When a tugger train pulls a cart, pins on the train's frame hold catches under the cart. Four catches are needed per cart, 800 a year in all.

Measure x from the face of a steel cross-beam toward the cart's middle, and z from the frame's underside. The beam's face reaches from z = 0 to 80 mm, and the catch can be joined only to it. The pin is 12 mm in diameter, lies across the cart and has its centre at x = 39 mm, z = −10 mm.

One catch may have to start the loaded cart alone: 460 kg at 1 m/s², with rolling drag, is 600 N along x. The catch must stay above z = −30 mm, below the deck at z = 80 mm and within 200 mm of the beam. It works indoors and meets the pin many times a day.

A pull along the cart lies in the plane of an upright plate, where even thin steel is stiff. I laser-cut the catch from 6 mm S235 and weld its end to the beam; the eye and outline are cut together.

The eye is 13 mm, which gives the pin 1 mm of play. It sits in a tapered tongue that reaches down to z = −24 mm and leaves 7.5 mm of steel below the hole. The pin bears on it with 600/(12 × 6) = 8 MPa.

The weakest section is the root, 22 mm high and centred 35 mm above the pin. Bending there is 600 × 35/(6 × 22²/6) = 43 MPa, and the direct pull adds 5 MPa. That is well below S235's yield and leaves room for jerks.

Beyond the tongue, the plate runs on to x = 185 mm as a taller tail with two 20 mm holes.

The model, in FreeCAD:

```python
"""Cart latch."""

import FreeCAD as App
import Part
from FreeCAD import Vector

latch_t = 6
latch_eye = (-106, -10)


def circles(spots, d):
    return [Part.makeCylinder(d / 2, latch_t, Vector(u, -latch_t / 2, v), Vector(0, 1, 0)) for u, v in spots]


def outline(points):
    """A polygon; a third number at a point rounds that corner."""
    corners = [Vector(p[0], -latch_t / 2, p[1]) for p in points]
    face = Part.Face(Part.makePolygon(corners + corners[:1]))
    plate = face.extrude(Vector(0, latch_t, 0))
    for u, v, r in (p for p in points if len(p) > 2):
        corner = [e for e in plate.Edges if e.CenterOfMass.distanceToPoint(Vector(u, 0, v)) < 0.01]
        plate = plate.makeFillet(r, corner)
    return plate


def make_cart_latch():
    """The catch by which a tugger frame holds the cart; its eye hangs under the cart's frame.

    Here the beam's face is at x = -145, so the brief's x is this x plus 145; z is the same.
    """
    latch = outline([(-145, 14), (-122, 14), (-116, -24, 6), (-96, -24, 6), (-90, 14), (40, 14, 8), (40, 58, 8), (-50, 58, 8), (-60, 36, 8), (-145, 36)])
    latch = latch.cut(circles([latch_eye], 13))
    latch = latch.cut(circles([(-20, 36), (18, 36)], 20))
    return latch


result = make_cart_latch()
Part.show(result)
```
